This piece covers the back of the hand on a sensor glove, and nearly everything else is sewn to it. Ten are needed a year.

Datum: x toward the fingers, y toward the thumb, z up, from a point just above the middle of the hand's back.

- Over its lining the hand is 94 mm wide at x 2, 110 at x 36 and 111 at x 68. Its crest falls from z -5 at the wrist to z -8 at the fingers.
- From x 11 forward the palm piece lies outside this one, with its upper edge at z -20.
- Behind x 11 the heel piece lies outside it on the thumb side, with an upper edge that falls from z -19 to z -21 at the wrist. The little-finger side is left open there as a vent, and its edge is bound with tape.
- The finger tubes tuck inside from x 63 on.
- The cuff covers everything behind a line that runs skew across the wrist, from x -31 on the little-finger side to x -41 on the thumb side.
- Every seam needs a lap of 5 mm.
- A 36 g circuit board is tied to it and shakes at 5 g.
- It must give as the hand closes.

The hand widens from wrist to fingers and curves both ways, so a flat piece would need darts, and their ridges would lie under the board. I stretch one piece of fabric, 1 mm thick, over a hand-shaped last and trim it. A last is also all the tooling that ten a year justify.

The edges follow from the laps. The sides run down to z -25, 5 mm under the palm's edge at -20. Under the heel's edge that would leave only 4 mm at the wrist, 1 mm too little. So the thumb side behind x -14 is cut parallel to the heel's edge and 5 mm below it, which brings it to z -26.1 at the rear edge. The front edge is at x 68, 5 mm past the start of the finger tubes. The rear edge is at x -47, which puts it well under the cuff all the way across.

The board pulls with 0.036 x 49 = 1.8 N, shared by its ties. That is little for a knitted cloth, so no reinforcement is added. The fabric must be a stretch knit: its stretch lets the hand close, while a plain woven cloth would neither give nor follow the last without darts.

CAD program (FreeCAD, mm):

```python
"""Back."""

import math
import FreeCAD as App
import Part
from FreeCAD import Vector

FAR = 300
CLOTH = 1
SEAM = 5  # the allowance by which each panel laps the next
SIDE_SEAM = -25
PALM_EDGE = SIDE_SEAM + SEAM
HAND_ROWS = [(-52, -41, 22, -45, -4, 2.7), (-32, -48, 25, -45, -4, 2.7), (-18, -52, 33, -45, -4, 2.8), (2, -54, 42, -43, -4, 2.9),
             (20, -56, 47, -40, -4, 3.2), (36, -62, 50, -38.5, -4.5, 4.4), (58, -62, 50, -37, -6, 4.4), (72, -62, 51, -36, -7, 4.4),
             (86, -62, 53, -36, -7, 4.4)]
WRIST_EDGE, PALM_SEAM, FINGER_SEAM = -47, 11, 68
HEEL_FRAME = App.Placement(Vector(0, 35, PALM_EDGE), App.Rotation(Vector(1, 0, 0), 5))


def within(xs, ys=(-FAR, FAR), zs=(-FAR, FAR)):
    """The block between three pairs of cuts."""
    return Part.makeBox(xs[1] - xs[0], ys[1] - ys[0], zs[1] - zs[0], Vector(xs[0], ys[0], zs[0]))


def row_at(rows, x):
    """The row at x, on curves that pass through the given rows and never overshoot."""
    rates = [[(v - u) / (b[0] - a[0]) for u, v in zip(a, b)] for a, b in zip(rows, rows[1:])]
    slopes = [rates[0], *([2 * p * q / (p + q) if p * q > 0 else 0 for p, q in zip(a, b)] for a, b in zip(rates, rates[1:])), rates[-1]]
    k = min(max(sum(row[0] <= x for row in rows) - 1, 0), len(rates) - 1)
    h = rows[k + 1][0] - rows[k][0]
    t = (x - rows[k][0]) / h
    return [(1 + 2 * t) * (1 - t) ** 2 * a + t * (1 - t) ** 2 * h * p + t * t * (3 - 2 * t) * b + t * t * (t - 1) * h * q
            for a, b, p, q in zip(rows[k], rows[k + 1], slopes[k], slopes[k + 1])]


def outline(x, y0, y1, z0, z1, n, mid, count=32):
    """Points round a section that is widest at height mid; n = 2 is an ellipse, 5 nearly square."""
    points = []
    for k in range(count):
        c, s = math.sin(math.tau * k / count), -math.cos(math.tau * k / count)
        r = (abs(c) ** n + abs(s) ** n) ** (-1 / n)
        points.append(Vector(x, (y0 + y1) / 2 + (y1 - y0) / 2 * r * c, mid + (z1 - mid if s > 0 else mid - z0) * r * s))
    return points


def closed(points):
    curve = Part.BSplineCurve()
    curve.interpolate(Points=points, PeriodicFlag=True, Parameters=[float(k) for k in range(len(points) + 1)])
    return Part.Wire([curve.toShape()])


def hand(out, step=6):
    """A glover's last: the smooth solid through the rows of the hand, grown by out all round."""
    first, final = HAND_ROWS[0][0], HAND_ROWS[-1][0]
    count = round((final - first) / step)
    sections = []
    for k in range(count + 1):
        x = first + (final - first) * k / count
        here, ahead = row_at(HAND_ROWS, x), row_at(HAND_ROWS, x + 0.5)
        y0, y1, z0, z1 = (here[i] + way * out * math.hypot(1, (ahead[i] - here[i]) / 0.5) for i, way in zip((1, 2, 3, 4), (-1, 1, -1, 1)))
        sections.append(closed(outline(x, y0, y1, z0, z1, here[5], SIDE_SEAM)))
    return Part.makeLoft(sections, True, False, False, 8)


def skin(form, inner, outer, keep):
    """The cloth between two sizes of one last, as far as it lies in keep."""
    return form(outer).common(keep).cut(form(inner))


heel_lap = within((WRIST_EDGE, PALM_SEAM), (-30, 30), (-SEAM, 0)).transformed(HEEL_FRAME.toMatrix())  # thumb side only: the full lap under the heel's sloping edge
keep = within((WRIST_EDGE, FINGER_SEAM), zs=(SIDE_SEAM, FAR)).fuse(heel_lap).removeSplitter()

result = skin(hand, -CLOTH, 0, keep)
Part.show(result)
```
